Four of these carry the phases and neutral through a 3,000 mm busway length, 40,000 a year. Heights are in mm from the lower edge, lengths from each tip.
- 250 A with under 40 W lost at 60 °C; 17 kA for 0.5 s without passing 145 °C, where the sleeve softens.
- A joint clamps the last 54 of each end, on sides 7.5 apart and 27 high.
- Box contacts enter from below, anywhere, and press outward on faces 3.5 apart.
- The insulating sleeve is 8.1 wide and 27.7 high inside, with a half-round top.
- At each end a fixed plastic tooth, 54 to 61 from the tip, reaches down to height 20.5 across the full width. It must stop the conductor under 1,200 N, yet leave 4 for growth.
- A copper filler piece in each end, 3.5 thick and 74 long, stands from height 0.5 to 19.5 under the tooth. It takes 3 mm countersunk rivets at 18 and 65, height 11, flush outside.

The outside and inside widths leave 2 mm of metal a side. A channel roll-formed from 2 mm copper strip fits that exactly and keeps its own gap. It is open below for the contacts, and its back is a half circle, 1.75 mm in radius inside.

The section is 110 mm². At 60 °C that is 0.54 milliohm, so 250² x 0.00054 = 34 W. The fault warms this full section by about 77 K, to 137 °C.

A notch 11.6 mm long in the back takes each tooth: 0.6 mm of play on the tip side, 7 mm of tooth and 4 mm for growth. Its floor at 20 mm clears the tooth by 0.5 mm. About 28 mm² of copper then bears on the plastic, at 43 MPa.

The notch leaves only 2 x 2 x 20 = 80 mm² of cheek, which the fault alone would bring to about 224 °C. The copper filler adds 3.5 x 19 = 66 mm² there. Even if it takes up heat but no current, the two warm like a plain bar of √(80 x 146) = 108 mm², to about 141 °C. That is only 4 K under the limit, and it needs the rivets to hold the cheeks tight on the filler.

The notches are cut in the flat strip. The 3.2 mm rivet holes are drilled after rolling, so that both cheeks line up, and countersunk to 5.2 mm so that nothing stands in the clamp's way. The lower edges are rounded to 0.5 mm.

The model, in build123d:

```python
"""Live conductor. Its origin is at mid-length, on the lower edge.

BAR_Z (the lower edge) and TOOTH_Z (the tooth's tip) are heights above the underside of the busway's housing.
The end block is the plastic part at each end of the housing that carries the teeth.
"""

from build123d import *

LENGTH = 3000
BLADE_OUT, FLANGE = 78, 5  # blade tip to the end block's flange; that flange's thickness
HOUSING_L = LENGTH - 2 * (BLADE_OUT + FLANGE)
END = HOUSING_L / 2
SIDES = (-1, 1)
ON_BASE = (Align.CENTER, Align.MIN)
PITCH = 21
STRIP, GAP, EDGE_R = 2, 3.5, 0.5
BAR_W, BAR_H, BAR_Z = GAP + 2 * STRIP, 27, 14
CHEEK_H = BAR_H - BAR_W / 2
BAR_GROWTH = 4  # room for a warm conductor
RIVET_Z = 11  # above the conductor's lower edge
RIVETS = (18, 65)  # from the blade's tip
RIVET_YS = [end * (LENGTH / 2 - inset) for end in SIDES for inset in RIVETS]
RIVET_HOLE, RIVET_HEAD = 3.2, 5.2
NOSE_L = 24
NOSE_END = FLANGE + NOSE_L
BLADE_PLAY = 0.5
TOOTH_L, TOOTH_Z, TOOTH_PLAY = 7, 34.5, 0.6
ANCHOR_L = TOOTH_PLAY + TOOTH_L + BAR_GROWTH
ANCHOR_Y = END + NOSE_END + TOOTH_PLAY - ANCHOR_L / 2
LIVE_NOTCHES = [(end * ANCHOR_Y, ANCHOR_L, TOOTH_Z - BLADE_PLAY - BAR_Z) for end in SIDES]  # y, length, floor


def arch(grow, lift=0):
    """The conductor's outline, with its cheeks and back moved out by grow, and its back up by lift."""
    with BuildSketch() as outline:
        Rectangle(BAR_W + 2 * grow, CHEEK_H + lift, align=ON_BASE)
        with Locations((0, CHEEK_H + lift)):
            Circle(BAR_W / 2 + grow)
    return outline.sketch


def notch(y, length, floor):
    with BuildPart() as cut:
        with BuildSketch(Plane.XY.offset(floor)), Locations((0, y)):
            Rectangle(PITCH, length)
        extrude(amount=BAR_H)
    return cut.part


rivets = RIVET_YS
notches = LIVE_NOTCHES

with BuildPart() as bar:
    with BuildSketch(Plane.XZ) as section:
        add(arch(0))
        add(arch(-STRIP), mode=Mode.SUBTRACT)
        fillet(section.vertices().group_by(Axis.Y)[0], EDGE_R)
    extrude(amount=LENGTH / 2, both=True)
    add([notch(*sizes) for sizes in notches], mode=Mode.SUBTRACT)
    with Locations([Pos(side * BAR_W / 2, y, RIVET_Z) * Rot(Y=side * 90) for side in SIDES for y in rivets]):
        CounterSinkHole(RIVET_HOLE / 2, RIVET_HEAD / 2, STRIP, 90)

result = bar.part
```
